- Job: hold up the far end of a clear guard beside a film-laying station.
- Datum: top of a 60 x 60 mm steel base tube, at its inner edge and rear end. x runs outward, y forward, z up.
- Below: the post is fixed to that top face. The base tube's walls are 4 mm thick, and its long edges are rounded to 8 mm.
- Guard bracket: a steel plate 4 mm thick, its rear face at y = 40, from x = 20 to 100 and z = 853 to 1308. It is fixed permanently to the post over its full height.
- Room: keep the base tube's top free beyond x = 45, so that a gearmotor can be drawn off past the post.
- Load: somebody leaning on the guard, 200 N sideways at z = 1080; the guard's own weight is small.
- Indoors, dry, painted with the base.
- 60 a year.

The post is a cantilever, so bending at its foot decides the section. The moment is 200 N x 1.08 m = 216 N·m. A 40 x 40 x 3 mm tube has a section modulus of about 4.7 cm³, which gives 46 MPa, low for S235. It bends about 4 mm at the load, which a guard can bear.

The 40 mm width stands on the inner edge of the base tube and leaves the outer 20 mm free. As that edge is rounded, the post's inner wall stands about 2 to 8 mm clear of the tube, and the weld there must fill the gap under the wall's full thickness. The flat of its front face, inside the rounded corner, meets the bracket over a strip 14 mm wide and 455 mm high, enough for long welds.

It is 1308 mm long and ends level with the bracket. Steel suits welding to both neighbours. The post is sawn square from stock tube and notched at its foot. The top stays open, so the tube needs no vent hole. Powder coating follows after welding, and the wash before it would stand in a foot that is welded shut all round. So a half-round notch, 10 mm wide and 5 mm high, lets it out through the middle of the rear wall's lower edge, and the weld stops on each side of it. An 8 mm hole 10 mm above the foot would stay clear of the weld, but keep back 6 mm of wash. The notch lies on the neutral axis of the sideways load and takes 0.3% of the section's stiffness, so the stress at the foot stays at 46 MPa.

The part in FreeCAD (millimetres):

```python
"""Guard post. Carries the far end of a flank guard.

The origin is the middle of its foot, which lies at x = 20, y = 20, z = 0 from the brief's datum.
"""

import FreeCAD as App
import Part
from FreeCAD import Vector

STAND_Z = 122
STATION_INSIDE = 1770
STATION_REAR = 880
STATION_H = 1600
RIDGE_Y = 450
STATION_TUBE = 60
STATION_TOP = Vector(STATION_INSIDE, STATION_REAR - RIDGE_Y, 110)
GUARD_POST = Vector(40, 40, STATION_H - STATION_TOP.z - STAND_Z - STATION_TUBE)
GUARD_WALL = 3
DRAIN_D = 10  # half-round notch in the foot of the rear wall, left open by the weld


def pad(wide, high, radius, length):
    block = Part.makeBox(wide, high, length, Vector(-wide / 2, -high / 2, 0))
    corners = [e for e in block.Edges if e.BoundBox.ZLength > length / 2]
    return block.makeFillet(radius, corners)


def box_tube(size, wall, radius=None):
    """Hollow section: cold-formed steel has corners of two walls' radius, an extrusion sharper ones."""
    outside = pad(size.x, size.y, radius or 2 * wall, size.z)
    inside = pad(size.x - 2 * wall, size.y - 2 * wall, radius or wall, size.z)
    return outside.cut(inside)


# The notch lets out the wash that comes before powder coating.
drain = Part.makeCylinder(DRAIN_D / 2, GUARD_POST.y, Vector(0, -GUARD_POST.y, 0), Vector(0, 1, 0))
result = box_tube(GUARD_POST, GUARD_WALL).cut(drain)
Part.show(result)
```
